This hood covers motor and mains wiring on a vacuum pump. Datum, mm: bed level, midway between the deck's lugs; y back. Lug faces: x ±114, y ±120; screws at z 12. The deck's recess runs x -119.5 to 117.5, y ±135.5, round an 8 mm kerb, 227x257. The motor, 110 across, rises to z 190 at (-27, 25), under a 129 fan guard with screws on a 144 circle. Front panel, across and up the slope: gauges, 53 cases, three M3 screws on 65.5 circles, (-23, 105), (55, 105); M10 taps, pushed with 60 N, (-23, 32), (55, 32); M16 lamp (-80, 105); 11x28 switch (-80, 40). Back, seen from behind: M14 valve (-45, 118); M10 nozzles (-20, 33), (-70, 33); 11 cord bushing (45, 33); M3 screw of the cord's clip (70, 70). Fuse block inside the top: (-63, -74), its two screws 44 apart in x. It admits cooling air, no 12 mm finger, and mustn't feed a fire. 5,000 a year.

Mains wiring inside calls for a flame-retardant plastic, so the hood is injection moulded in ABS V0 with 2.8 mm walls. All four sides lean inward, by 4 to 8.5°, which lets the moulding off its core. The hood is 173 mm high, lower than the motor, whose end comes up through a round opening that the guard covers. Air enters by seven 54 x 4 mm slots in the back and seven 50 x 3 mm slots in the left side, about 25 cm² together and far too narrow for a finger. Bosses 11.5 mm long under the top take the screws of guard and fuse block. Their holes are blind, so spills can't follow them in. The taps sit low on the front panel, where the kerb close behind its foot backs it against the 60 N push. Two flats in the holes for valve and cord bushing stop them turning. Four side screws free the whole hood.

The model, in build123d:

```python
"""Hood."""

import math
from build123d import *

DRAFT = 1
SEAT_DRAFT = 0.55
LUG_Y, LUG_Z = 120, 12  # the hood's four side screws
HOOD_X, HOOD_W, HOOD_D, HOOD_H, HOOD_R, HOOD_WALL = -63, 234, 268, 173, 18, 2.8
SIDE_LEAN, FRONT_LEAN, REAR_LEAN, BORDER, SUNK, PANEL_PLAY = 4.2, 8.5, 4, 5, 1.5, 0.6
GAUGES, TAPS = [(-23, 105), (55, 105)], [(-23, 32), (55, 32)]
LAMP, SWITCH = (-80, 105), (-80, 40)
VALVE, OUTLET, INLET, CORD, CORD_SCREW = (-45, 118), (-20, 33), (-70, 33), (45, 33), (70, 70)
REAR_VENTS, SIDE_VENTS, VENTS = (45, 117), (-16, 109), 7
GUARD_R = 64.5
GUARD_EAR_R = 72
BOSS_H = 11.5
FUSE_AT, FUSE_EARS = (-63, -74), 44  # under the hood's top
GAUGE_CASE = 53
GAUGE_PCD = 65.5
SWITCH_CUT = (11, 28)
LAMP_THREAD = 16
VALVE_THREAD = 14
VALVE_FLAT = 1
BUSH_HOLE = 11
BUSH_FLAT = 0.6
MOTOR_X = -90
MOTOR_Y = 25
TAP_THREAD = 10
PILOT = 2.7
BOSS_D = 7.5
HOOD_CLEAR = 3.4
OUTWARD = (Align.MIN, Align.CENTER)


def tan(degrees):
    return math.tan(math.radians(degrees))


def polar(radius, degrees, centre=(0, 0)):
    return centre[0] + radius * math.cos(math.radians(degrees)), centre[1] + radius * math.sin(math.radians(degrees))


def leaning(heading, distance, lean):
    """The outer face of a wall that looks toward heading and leans inward; its y runs up the slope."""
    return Plane(origin=(*polar(distance, heading), 0), x_dir=(*polar(1, heading + 90), 0), z_dir=(*polar(1, heading), tan(lean)))


FRONT, REAR = leaning(-90, HOOD_D / 2, FRONT_LEAN).offset(-SUNK), leaning(90, HOOD_D / 2, REAR_LEAN).offset(-SUNK)
LEFT, RIGHT = leaning(180, HOOD_W / 2, SIDE_LEAN), leaning(0, HOOD_W / 2, SIDE_LEAN)
GAUGE_SCREWS = [polar(GAUGE_PCD / 2, 90 + 120 * k, gauge) for gauge in GAUGES for k in range(3)]
GUARD_SCREWS = [polar(GUARD_EAR_R, 45 + 90 * k) for k in range(4)]
FUSE_SCREWS = [(FUSE_AT[0] + side * FUSE_EARS / 2, FUSE_AT[1]) for side in (-1, 1)]


def turned(points):
    """A round body from its outline (radius, z), closed along the axis."""
    with BuildPart() as body:
        with BuildSketch(Plane.XZ):
            with BuildLine():
                Polyline((0, points[0][1]), *points, (0, points[-1][1]), close=True)
            make_face()
        revolve(axis=Axis.Z)
    return body.part


def peg(d, z0, z1, lean=DRAFT):
    """A boss or cored hole that narrows from z0 to z1."""
    return turned([(d / 2, z0), (d / 2 - abs(z1 - z0) * tan(lean), z1)])


def with_flats(d, flat, flats):
    """A circle with flats, the first toward +x."""
    with BuildSketch() as section:
        Circle(d / 2)
        with PolarLocations(d / 2 - flat, flats):
            Rectangle(d, d, align=OUTWARD, mode=Mode.SUBTRACT)
    return section.sketch


def hood_outline(inset, lean=0):
    """The hood's front outline, stretched to lie on a panel of that lean."""
    half, top = HOOD_W / 2 - inset, HOOD_H - inset
    upper, high = half - top * tan(SIDE_LEAN), top / math.cos(math.radians(lean))
    with BuildSketch() as outline:
        Polygon((-half, -1 if lean else 0), (half, -1 if lean else 0), (upper, high), (-upper, high), align=None)
        fillet(outline.vertices().group_by(Axis.Y)[-1], HOOD_R - inset)
    return outline.sketch


def hood_body(inset, faces):
    with BuildPart() as body:
        with BuildSketch(Plane.XZ):
            add(hood_outline(inset))
        extrude(amount=HOOD_D, both=True)
        for panel in (FRONT, REAR):
            split(bisect_by=panel.offset(faces), keep=Keep.BOTTOM)
    return body.part


with BuildPart() as hood:
    add(hood_body(0, SUNK))
    fillet([e for e in hood.edges() if e.center().Z > 1 and abs(e.center().Y) > HOOD_D / 4], 1.5)
    add(hood_body(HOOD_WALL, -HOOD_WALL), mode=Mode.SUBTRACT)
    for panel, lean, way_out in ((FRONT, FRONT_LEAN, -1), (REAR, REAR_LEAN, 1)):  # the panels lie sunk in a border
        with BuildSketch(panel):
            add(hood_outline(BORDER, lean))
        extrude(amount=2 * SUNK, dir=(0, way_out, 0), mode=Mode.SUBTRACT)
    with BuildSketch(FRONT.offset(-HOOD_WALL / 2)):
        for places, d in ((GAUGES, GAUGE_CASE), (GAUGE_SCREWS, 3), (TAPS, TAP_THREAD), ([LAMP], LAMP_THREAD)):
            with Locations(*places):
                Circle((d + PANEL_PLAY) / 2)
        with Locations(SWITCH):
            Rectangle(SWITCH_CUT[0], SWITCH_CUT[1] + 0.3)
    with BuildSketch(REAR.offset(-HOOD_WALL / 2)):
        for places, d in (([OUTLET, INLET], TAP_THREAD), ([CORD_SCREW], 3)):
            with Locations(*places):
                Circle((d + PANEL_PLAY) / 2)
        for place, d, flat in ((VALVE, VALVE_THREAD + 0.3, VALVE_FLAT), (CORD, BUSH_HOLE, BUSH_FLAT)):  # two flats keep valve and cord from turning
            with Locations(place):
                add(with_flats(d, flat, 2))
        with Locations(REAR_VENTS), GridLocations(10, 0, VENTS, 1):
            SlotOverall(54, 4, rotation=90)
    extrude(amount=HOOD_WALL, dir=(0, 1, 0), both=True, mode=Mode.SUBTRACT)
    with BuildSketch(LEFT.offset(-HOOD_WALL / 2)):
        with Locations(SIDE_VENTS), GridLocations(15, 0, VENTS, 1):
            SlotOverall(50, 3, rotation=90)
    with BuildSketch(LEFT.offset(-HOOD_WALL / 2), RIGHT.offset(-HOOD_WALL / 2)):
        with Locations((-LUG_Y, LUG_Z), (LUG_Y, LUG_Z)):
            Circle(HOOD_CLEAR / 2)
    extrude(amount=HOOD_WALL, dir=(1, 0, 0), both=True, mode=Mode.SUBTRACT)
    with Locations((MOTOR_X - HOOD_X, MOTOR_Y, HOOD_H - HOOD_WALL)):
        Cylinder(GUARD_R + 0.3, 3 * HOOD_WALL, mode=Mode.SUBTRACT)
    with Locations((0, 0, HOOD_H - HOOD_WALL)):
        with Locations(*[(MOTOR_X - HOOD_X + x, MOTOR_Y + y) for x, y in GUARD_SCREWS], *FUSE_SCREWS):
            add(peg(BOSS_D, 0, -BOSS_H))
            add(peg(PILOT + 0.1, -BOSS_H, 0, SEAT_DRAFT), mode=Mode.SUBTRACT)

result = hood.part
```
